- **Job:** closes the back of the cable bay in a generator set's base tank, and ties the rear ends of the tank's two side channels. It holds no fuel.
- **Side channels:** 5 mm mild steel webs, 565 mm high, stand on the slab with 1,140 mm between their inner faces. They run 250 mm past the tank's bulkhead, with no floor or deck between them there.
- **Slab:** leave 10 mm below the part, so that rainwater runs out.
- **Room:** nothing above 565 mm, where the skid begins. Keep 190 mm free, measured along the set, behind the bulkhead for the load cables.
- **Load:** a 300 N push at the middle of the top edge, from cables or handling.
- **Place:** outdoors, in rain.
- **Quantity:** 300 a year.

The two channels need a tie at their free ends, and the bay needs a back wall. One laser-cut sheet of 5 mm S235 with a single bend does both. It has the thickness of the webs that it is welded to, and is painted after welding.

The plate is 1,140 mm long, so its ends meet both webs. It runs from 10 mm above the slab, which leaves the drain gap, up to 535 mm.

The top edge is turned 40 mm into the bay, with an inside radius of 5 mm. The lip lies on edge to a push from behind, where it is (40 / 5)² = 64 times as stiff as the same strip standing in the plate. Taken alone as a beam, it sees 300 × 1,140 / 4 / 1,333 = 64 MPa, against a yield of 235. A wider lip would only take room from the cables.

CAD program (CadQuery, mm):

```python
"""Tank rear end."""

import cadquery as cq

TANK_T = 5
TANK_WEB = 575  # outer face of the side channels' webs
TANK_IN = TANK_WEB - TANK_T
TANK_END_LIP = 40
DECK_Z = 535
FLOOR_Z = 10

end = (
    cq.Workplane("XZ")
    .polyline(
        [
            (0, FLOOR_Z),
            (0, DECK_Z),
            (-TANK_END_LIP, DECK_Z),
            (-TANK_END_LIP, DECK_Z - TANK_T),
            (-TANK_T, DECK_Z - TANK_T),
            (-TANK_T, FLOOR_Z),
        ]
    )
    .close()
    .extrude(TANK_IN, both=True)
    .edges(cq.selectors.NearestToPointSelector((-TANK_T, 0, DECK_Z - TANK_T)))
    .fillet(TANK_T)
    .edges(cq.selectors.NearestToPointSelector((0, 0, DECK_Z)))
    .fillet(2 * TANK_T)
)

result = end
```
